When a sensor has passed its final test, the bench marks it so that packers can tell at a glance. The mark goes on the left shoulder of the housing's top half, a cylinder of 21 mm radius whose axis is the cable's.

Seen from the front, the free part of the shoulder runs from 128° to 159°, counted anticlockwise from the right; a raised pad ends it above and the hinge lug below. Along the cable it is straight for 15 mm. The surface is moulded PBT. The mark is put on by hand and should survive damp cabinets at 70 °C.

The free arc is 31° of a 21 mm radius, or 11.4 mm. A green self-adhesive film of 10.5 mm round the curve and 10 mm along the cable fills most of it, and is easy to see and to handle.

Centred at 143°, it runs from 128.7° to 157.3°, so it clears both pad and lug. The margin at the pad is only about 0.2 mm, and the bench should line it up there.

I choose polyester, 0.1 mm thick. It is cut flat and bends round the shoulder without creasing, as the surface curves only one way. Corners of 0.5 mm radius keep it from lifting.

The part in CadQuery (millimetres):

```python
"""Sticker. Bent as on the shoulder, but centred on +X, at 0°; Z is the cable's axis, toward the front.

Turn it 143° anticlockwise about Z to bring it to its place.
"""

from math import sin
import cadquery as cq

RING_R = 21
FILM, LABEL_R = 0.1, 0.5
STICKER = (10.5, 10)

label = (
    cq.Workplane("YZ")
    .rect(2 * RING_R * sin(STICKER[0] / RING_R / 2), STICKER[1])
    .extrude(2 * RING_R)
    .edges("|X")
    .fillet(LABEL_R)
)

film = (
    cq.Workplane("XY", origin=(0, 0, -STICKER[1] / 2))
    .circle(RING_R + FILM)
    .circle(RING_R)
    .extrude(STICKER[1])
    .intersect(label)
)

result = film
```
